- Outer half of the shell round an exoskeleton's right shank. It closes over the ankle actuator, sensors and cables.
- Datum: x outward from the body's middle, y ahead of the ankle axis, z from the floor, standing.
- Shank bone: outer face at x 228.5. Tapping screws of 3.5 mm come out through it at (y, z) = (12, 210), (24, 280), (−12, 430) and reach 10 mm beyond.
- Actuator: 62 mm across, centred at x 203.5, y −60.5, z 320 to 406.
- Ankle encoder housing: 29 mm across at y 0, z 142, out to x 246.
- Three cables, 5, 4 and 2.5 mm, already laid, rise past the top at x 250 to 260, y 93 to 102.
- A 4 mm cable to the foot runs down inside the back at y −84, from x 202 at z 128 to x 194 at z 110. As the heel rises, it swings rearward across the bottom edge.
- The thigh's round end comes down to z 477.
- The inner half meets it on a plane through (198, −100, 110) that moves outward 0.08 mm per mm forward and 0.05 per mm up.
- Knocks and hand loads; indoors. One a year.

This is a free-form shell made once, so I laser-sinter it in PA12 and paint it. The wall is 2 mm.

The shape is lofted through five smooth sections from z 110 to 454, which leaves 23 mm under the thigh's round end. At the back it wraps round the actuator, and low down it bulges past the ankle encoder. The top edge is rounded to 7 mm.

Three bosses, 11 mm across, run from the shell to the bone's outer face. The screws come from the inner side, so no head shows outside. Each boss has a 2.7 mm pilot hole 13.5 mm deep for the 10 mm of screw that enters it.

The cables are laid before the cover goes on. Their notch in the top wall is therefore open to the seam, and the cover slides on over them from the side. It stops 0.4 mm short of the seam plane, so that the halves don't bind.

The model, in build123d:

```python
"""Right shank cover outer."""

import math
from functools import cache
from build123d import *

KNEE_X = 270
COVER_PILOT = 2.7
COVER_BOSS = 11
WALL, SEAM = 2, 0.4  # sintered covers
ARM_Z = (-53.5, -41.5)
BONE_X = (KNEE_X + ARM_Z[0], KNEE_X + ARM_Z[1])
SHANK_COVER = {  # outlines: rear, round the outer side to the nose, and back along the calf
    110: [(202, -99), (227, -85), (241, -50), (247, -28), (247, 12), (237, 48), (218, 57), (202, 46), (196, 20), (184, -18), (170, -52), (175, -87)],
    150: [(202, -99), (227, -85), (243, -50), (251, -22), (250, 25), (242, 68), (220, 82), (202, 68), (196, 26), (184, -16), (169, -52), (174, -87)],
    270: [(201, -100), (228, -86), (245, -46), (260, 2), (261, 48), (256, 97), (230, 116), (206, 96), (196, 42), (182, -8), (164, -50), (170, -87)],
    405: [(200, -101), (229, -86), (249, -42), (268, 30), (278, 84), (273, 132), (241, 149), (210, 122), (196, 58), (181, 0), (161, -48), (168, -87)],
    454: [(200, -101), (229, -86), (250, -40), (268, 32), (278, 84), (268, 120), (239, 134), (210, 114), (196, 58), (181, 0), (161, -48), (168, -87)]}
SHANK_COVER_HOLES, SHANK_EDGE_R = [(12, 210), (24, 280), (-12, 430)], 7
LOOM_NOTCH = ((210, 266), (88, 108))  # open to the seam, so that the outer cover slides on over the laid cables
CUT, ADD, KEEP = Mode.SUBTRACT, Mode.ADD, Mode.INTERSECT


def outline(corners):
    """A polygon through (x, y) or (x, y, corner radius)."""
    spots, ends = [Vector(c[0], c[1]) for c in corners], []
    for k, corner in enumerate(corners):
        here, r = spots[k], corner[2] if len(corner) > 2 else 0
        back, on = (spots[k - 1] - here).normalized(), (spots[(k + 1) % len(spots)] - here).normalized()
        half = math.acos(max(-1, back.dot(on))) / 2
        reach = r / math.tan(half)
        ends.append((here + back * reach, r and here + (back + on).normalized() * (r / math.sin(half) - r), here + on * reach, r))
    with BuildSketch() as sketch:
        with BuildLine():
            for k, (start, middle, end, r) in enumerate(ends):
                if (start - ends[k - 1][2]).length > 1e-6:
                    Line(ends[k - 1][2], start)
                if r:
                    ThreePointArc(start, middle, end)
        make_face()
    return sketch.sketch


def oblong(x, y, r=0):
    return outline([(x[0], y[0], r), (x[1], y[0], r), (x[1], y[1], r), (x[0], y[1], r)])


def smooth(points):
    """A closed spline through points."""
    with BuildSketch() as sketch:
        with BuildLine():
            add(Edge.make_spline([Vector(p) for p in points], periodic=True, parameters=list(range(len(points) + 1))))
        make_face()
    return sketch.sketch


def inset(points, wall):
    """The points of an anticlockwise outline, moved inward."""
    moved = []
    for k, here in enumerate(points):
        along = (Vector(points[(k + 1) % len(points)]) - Vector(points[k - 1])).normalized()
        moved.append((here[0] - along.Y * wall, here[1] + along.X * wall))
    return moved


def slab(sketch, low, high, mode=ADD, plane=Plane.XY):
    """Extrudes a sketch between two heights over a plane."""
    extrude(plane.offset(low) * sketch, amount=high - low, dir=plane.z_dir, mode=mode)


def block(x, y, z, mode=ADD):
    add(Solid.make_box(x[1] - x[0], y[1] - y[0], z[1] - z[0], Plane((x[0], y[0], z[0]))), mode=mode)


def rounds(points, d, z0, z1, mode=ADD, plane=Plane.XY):
    with Locations(*(plane.location * Pos(x, y, (z0 + z1) / 2) for x, y in points)):
        Cylinder(d / 2, abs(z1 - z0), mode=mode)


def holes(points, d, z0, z1, plane=Plane.XY):
    rounds(points, d, z0, z1, CUT, plane)


def largest(shape):
    with BuildPart() as main:
        add(max(shape.solids(), key=lambda solid: solid.volume))
    return main.part


SIDE = Plane.YZ  # sketch (forward, up), height along x


@cache
def shank_skin(wall=0):
    heights = list(SHANK_COVER)
    lift = {heights[0]: -abs(wall) / 10, heights[-1]: -wall}
    with BuildPart() as skin:
        loft([Plane.XY.offset(z + lift.get(z, 0)) * smooth(inset(points, wall)) for z, points in SHANK_COVER.items()])
        fillet(skin.edges().sort_by(Axis.Z)[-1], SHANK_EDGE_R - wall)
    return skin.part


def shank_seam(outer):
    return Plane((198 + SEAM * outer, -100, 110), z_dir=Vector(1, -0.08, -0.05) * (1 if outer else -1))


SHANK_TOP = max(SHANK_COVER)


@cache
def shank_shell():
    with BuildPart() as shell:
        add(shank_skin())
        add(shank_skin(WALL), mode=CUT)
        slab(outline([(BONE_X[0] - 2, 26, 3), (BONE_X[1] + 2, 26, 3), (BONE_X[1] + 2, 84, 3), (BONE_X[0] - 2, 84, 3)]), SHANK_TOP - 6, SHANK_TOP + 2, CUT)
        block((194, 201), (-110, -88), (100, 128), CUT)  # lets the foot's cable swing out at the back
        slab(outline([(-58, 100), (110, 100), (110, 170), (40, 186, 20), (-40, 186, 20)]), 150, 208, CUT, SIDE)  # room for the foot in the inner half; it takes nothing from the outer one
    return shell.part


@cache
def shank_cover(outer):
    with BuildPart() as bosses:
        rounds(SHANK_COVER_HOLES, COVER_BOSS, *((BONE_X[1], 300) if outer else (150, BONE_X[0])), plane=SIDE)
        add(shank_skin(1.2), mode=KEEP)
    with BuildPart() as cover:
        add(shank_shell())
        split(bisect_by=shank_seam(outer))
        add(bosses.part)
        if outer:
            holes(SHANK_COVER_HOLES, COVER_PILOT, BONE_X[1], BONE_X[1] + 13.5, SIDE)
            slab(oblong(*LOOM_NOTCH, 9.9), SHANK_TOP - 6, SHANK_TOP + 2, CUT)
        else:
            holes(SHANK_COVER_HOLES, 4, 150, BONE_X[0], SIDE)
            holes(SHANK_COVER_HOLES, 7.6, 150, BONE_X[0] - 3, SIDE)
    return largest(cover.part)


@cache
def make_right_shank_cover_outer():
    return shank_cover(True)


result = make_right_shank_cover_outer()
```
